We need the front, top and rear of a bench filtration manifold's housing, 1,000 a year. Measure from its middle (x), front (y) and the bench (z), in mm.

End walls: x ±203. The base plate's top is at z 10, from y 1 to 153, with M4 screws at x 0 and ±150, y 12 and 142.

Three sockets stand at z 128, x 0 and ±134, y 130. Their M20 necks have flats 18 apart, front and rear, and must not turn. A 22 mm button goes before each.

M4 pump mounts meet the rear wall's inside at y 174.5, x -149, -15 and 119, z 58 and 86. An M12 drain (x 180) and M8 jack (x 50) face rearward at z 30.

40 N may press 50 mm off a socket's axis. The electrics shed 28 W and must survive spills. Fingers lift the rear.

Loaded sockets, heat and spills set the shape. A moulded shell of this size needs a large tool for 1,000 a year, so I laser cut and fold 1.5 mm DC01 sheet, with seven bends, and powder coat it.

The front slopes at 39°, so the buttons face the user. The upper rear wall overhangs the lower one by 22 mm. Seven vents of 40 x 3 mm open in its underside, with drain and jack below, out of the way of spills. Fingers lift there, so the vents' outer edges are broken by 0.4 mm.

The 20.6 mm socket holes have flats 18.4 mm apart, which stop the necks turning. Under 40 N off centre, the top's 98 mm span sees (40 x 98 / 4 + 40 x 50 / 2) / 29 mm³ = 68 MPa.

Flanges 20 mm wide, turned in at the bottom, take the base plate's nuts.

CAD program (CadQuery, mm):

```python
"""Cover."""

import cadquery as cq
from math import cos, radians, sin, tan

LENGTH, DEPTH, TOP_Z, FRONT_Z, SLOPE = 410, 176, 128, 65, 39
STEP_Y, STEP_Z = 154, 44  # the upper rear wall overhangs the lower one
SHEET = 1.5
PLATE = 2
BEND_R = 2
FOOT_H = 8
FLOOR_Z = FOOT_H + PLATE
FLANGE = 20  # turned in under the front and rear walls
SLOPE_Y = (TOP_Z - FRONT_Z) / tan(radians(SLOPE))
PITCH, STATION_Y = 134, 130
STATIONS = -PITCH, 0, PITCH
M4_CLEAR = 4.5
CLINCH_D = 5.4
BASE_SCREWS = [(x, y) for x in (-150, 0, 150) for y in (12, STEP_Y - 12)]
VENT_L, VENT_W, VENT_PITCH = 40, 3, 8
VENT_COUNT, VENT_STEP, VENT_Y, VENT_CHAMFER = 7, VENT_L + VENT_PITCH, (STEP_Y + DEPTH - SHEET) / 2, 0.4  # the row under the overhang
BUTTON_D = 22
SOCKET_THREAD = 20
SOCKET_FLATS = 18
LINE_Z = 30
MOUNTS = [(x - 15, z) for x in STATIONS for z in (58, 86)]
DRAIN_X = 180
DRAIN_THREAD = 12
JACK_X, JACK_D = 50, 8
SLOPE_PLANE = cq.Plane((0, SLOPE_Y / 2, (FRONT_Z + TOP_Z) / 2), (1, 0, 0), (0, -sin(radians(SLOPE)), cos(radians(SLOPE))))
REAR_PLANE = cq.Plane((0, DEPTH, 0), (1, 0, 0), (0, -1, 0))  # x and z as in the product; its normal points inward

# the outside of the cover, as (y, z)
OUTLINE = [(0, FLOOR_Z), (0, FRONT_Z), (SLOPE_Y, TOP_Z), (DEPTH, TOP_Z),
           (DEPTH, STEP_Z), (STEP_Y, STEP_Z), (STEP_Y, FLOOR_Z)]
STEP_CORNER = cq.Vector(0, STEP_Y, STEP_Z)  # the only bend that turns outward

cover = (
    cq.Workplane("YZ")
    .polyline(OUTLINE).close()
    .extrude(LENGTH / 2 - PLATE, both=True)
    .edges("|X").filter(lambda e: (e.Center() - STEP_CORNER).Length > 1)
    .fillet(BEND_R + SHEET)
    .edges(cq.selectors.NearestToPointSelector(STEP_CORNER.toTuple()))
    .fillet(BEND_R)
    .faces("<X or >X").shell(-SHEET)
)

# the open floor between the flanges
cover = cover.cut(
    cq.Workplane("XY", origin=(0, STEP_Y / 2, FLOOR_Z))
    .rect(LENGTH, STEP_Y - 2 * FLANGE)
    .extrude(SHEET)
)

sockets = (
    cq.Workplane("XY", origin=(0, STATION_Y, TOP_Z))
    .rarray(PITCH, 1, 3, 1)
    .circle(SOCKET_THREAD / 2 + 0.3)
    .extrude(-SHEET)
    .intersect(
        cq.Workplane("XY", origin=(0, STATION_Y, TOP_Z))
        .rect(LENGTH, SOCKET_FLATS + 0.4)  # keeps the sockets from turning
        .extrude(-SHEET)
    )
)
buttons = (
    cq.Workplane(SLOPE_PLANE)
    .rarray(PITCH, 1, 3, 1)
    .circle(BUTTON_D / 2 + 0.2)
    .extrude(-SHEET)
)
# pump mounts
mounts = cq.Workplane(REAR_PLANE).pushPoints(MOUNTS).circle(M4_CLEAR / 2).extrude(SHEET)
cover = cover.cut(sockets).cut(buttons).cut(mounts)

# vents, drain and jack lie under the overhang, out of the way of spills
vents = (
    cq.Workplane("XY", origin=(0, VENT_Y, STEP_Z))
    .rarray(VENT_STEP, 1, VENT_COUNT, 1)
    .slot2D(VENT_L, VENT_W)
    .extrude(SHEET)
)
cover = (
    cover.cut(vents)
    .edges(cq.selectors.BoxSelector(
        (-VENT_COUNT * VENT_STEP / 2, VENT_Y - VENT_W, STEP_Z - 0.1),
        (VENT_COUNT * VENT_STEP / 2, VENT_Y + VENT_W, STEP_Z + 0.1),
    ))
    .chamfer(VENT_CHAMFER)  # fingers lift the housing here
)
for x, d in ((DRAIN_X, DRAIN_THREAD), (JACK_X, JACK_D)):
    cover = cover.cut(
        cq.Workplane(REAR_PLANE)
        .workplane(offset=DEPTH - STEP_Y)
        .moveTo(x, LINE_Z)
        .circle(d / 2 + 0.2)
        .extrude(SHEET)
    )

cover = cover.cut(
    cq.Workplane("XY", origin=(0, 0, FLOOR_Z))
    .pushPoints(BASE_SCREWS)
    .circle(CLINCH_D / 2)
    .extrude(SHEET)
)

result = cover
```
